The right end of a measuring machine's beam needs one part that closes it and holds what ends there. Datum: the beam's lower front edge, y to the rear, z up. The beam is 160 deep and 200 high, with M6 threads at y = 10 and 150, z = 10 and 190.

- A sheet hood wraps round: inner faces at y = −20.5, y = 323.5 and z = 300.5. It is screwed on with M4 screws, from above at y = 40 and 260 and from behind at z = 40 and 240. Below z = 138 the beam's front stays open.
- A belt idler is drawn up by two M5 screws at y = 150, z = 253 and 269, and pulls towards the beam with 160 N at rest, and with up to 270 N at the drive's peak thrust.
- A 1.5 mm sheet channel, y = 218 to 322, arrives with its underside at z = 0 and must be fixed here, by M4 screws at y = 240 and 290. Its sides stop 6 mm short of the beam's end; only its floor runs on.
- An M3-threaded wire end comes through at y = −11, z = 245.
- Bellows in front of the beam end here, at y = −19 to −3, z = 139 to 271, and are held by hook-and-loop tape. Over them the hood's front reaches down only to z = 272.
- An end cap is held at y = 30 and 280, z = 50 and 250.

300 a year, indoors, hidden by the cap.

All these items meet the beam's end in one plane, so a single flat plate can hold them. It is laser-cut from 8 mm 6061-T6; the screw holes are drilled in a jig. It stays bare, because the cap hides it.

The edges set the thickness. The hood is screwed into the plate's top and rear edges, and an M4 thread in 8 mm leaves 2 mm on each side. The belt asks for less: at most 270 N acts 71 mm above the upper beam screws, or 19 N m. If only 100 mm of the plate's width worked, that would be 18 MPa.

The outline follows the hood's inner faces, runs on down to hold the bellows, and steps back to the beam's front below z = 138. Where the channel arrives, the lower edge is cut up by 1.5 mm, so the sheet passes beneath and is screwed on from below. Clearance holes of 5.5 mm take the idler's screws, 3.4 mm the wire, and M4 threads the cap's posts. A window of 75 x 240 mm behind the beam removes 0.4 kg.

The model, in CadQuery:

```python
"""Right end plate."""

import cadquery as cq

Y, Z = cq.Vector(0, 1, 0), cq.Vector(0, 0, 1)
BOTH = (-1, 1)
SHEET = 1.5
PAD_GAP = 20
PLATE_T = 16
BAND_H = 138
BEAM_D = 160
BEAM_H = 200
BEAM_PORT = 10
BEAM_PORTS = [(y, z) for y in (BEAM_PORT, BEAM_D - BEAM_PORT) for z in (BEAM_PORT, BEAM_H - BEAM_PORT)]
HOOD_FRONT = -22
HOOD_TOP = 302
HOOD_REAR = 325
END_T = 8
WIRE_AT = (-11, 245)
HOOD_SCREWS = [(40, HOOD_TOP, -Z), (260, HOOD_TOP, -Z), (HOOD_REAR, 40, -Y), (HOOD_REAR, 240, -Y)]  # y, z, way
RIGHT_CAP_POSTS = [(y, z) for y in (30, 280) for z in (50, 250)]
CAR_TOP = BEAM_H + PAD_GAP + PLATE_T
BELT_BACK = 17
FLEXURE_T = 8
FORK_PITCH = 16
X_BELT_Y = 150
X_BELT_Z = CAR_TOP + FLEXURE_T + BELT_BACK
CHANNEL_Y = (218, 322)
CHANNEL_SCREWS = (-530, (240, 290))
PITCH = {2: 0.4, 3: 0.5, 4: 0.7, 5: 0.8, 6: 1, 8: 1.25, 10: 1.5, 12: 1, 16: 1.5, 20: 2.5, 24: 3}
CLEAR = {3: 3.4, 4: 4.5, 5: 5.5, 6: 6.6, 8: 9, 10: 11}


def holes(points, d):
    """Cutters through the plate at (y, z) points."""
    return cq.Workplane("YZ").pushPoints(points).circle(d / 2).extrude(END_T)


def tapped(point, way, size, depth):
    """Blind threads, drilled three pitches deeper at the core size."""
    plane = cq.Plane(origin=point, normal=way)
    core = round(size - PITCH[size], 1)
    drill = cq.Workplane(plane).circle(core / 2).extrude(depth + 3 * PITCH[size])
    return cq.Workplane(plane).circle(size / 2).extrude(depth).union(drill)


def end_plate(posts):
    """It lies from x = 0 to END_T and carries the hood."""
    front, rear, top = HOOD_FRONT + SHEET, HOOD_REAR - SHEET, HOOD_TOP - SHEET
    body = (
        cq.Workplane("YZ")
        .polyline([(0, 0), (rear, 0), (rear, top), (front, top), (front, BAND_H), (0, BAND_H)])
        .close()
        .extrude(END_T)
        .edges("|X")
        .filter(lambda e: e.Center().y + e.Center().z > 1)  # all but the corner at the origin
        .fillet(3)
    )
    body = body.cut(holes(BEAM_PORTS, CLEAR[6])).cut(holes(posts, 4))
    for y, z, way in HOOD_SCREWS:
        body = body.cut(tapped(cq.Vector(END_T / 2, y, z) + way * SHEET, way, 4, 10))
    return body


window = (
    cq.Workplane("YZ")
    .moveTo((185 + 260) / 2, (30 + 270) / 2)
    .rect(260 - 185, 270 - 30)
    .extrude(END_T)
    .edges("|X")
    .fillet(15)
)
channel = (
    cq.Workplane("XY")
    .box(END_T, HOOD_REAR - CHANNEL_Y[0], SHEET, centered=False)
    .translate((0, CHANNEL_Y[0], 0))
)

plate = (
    end_plate(RIGHT_CAP_POSTS)
    .cut(window)
    .cut(holes([(X_BELT_Y, X_BELT_Z + s * FORK_PITCH / 2) for s in BOTH], CLEAR[5]))
    .cut(holes([WIRE_AT], CLEAR[3]))
    .cut(channel)  # the chain's channel passes under it
)
for y in CHANNEL_SCREWS[1]:
    plate = plate.cut(tapped((END_T / 2, y, SHEET), Z, 4, 10))

result = plate
```
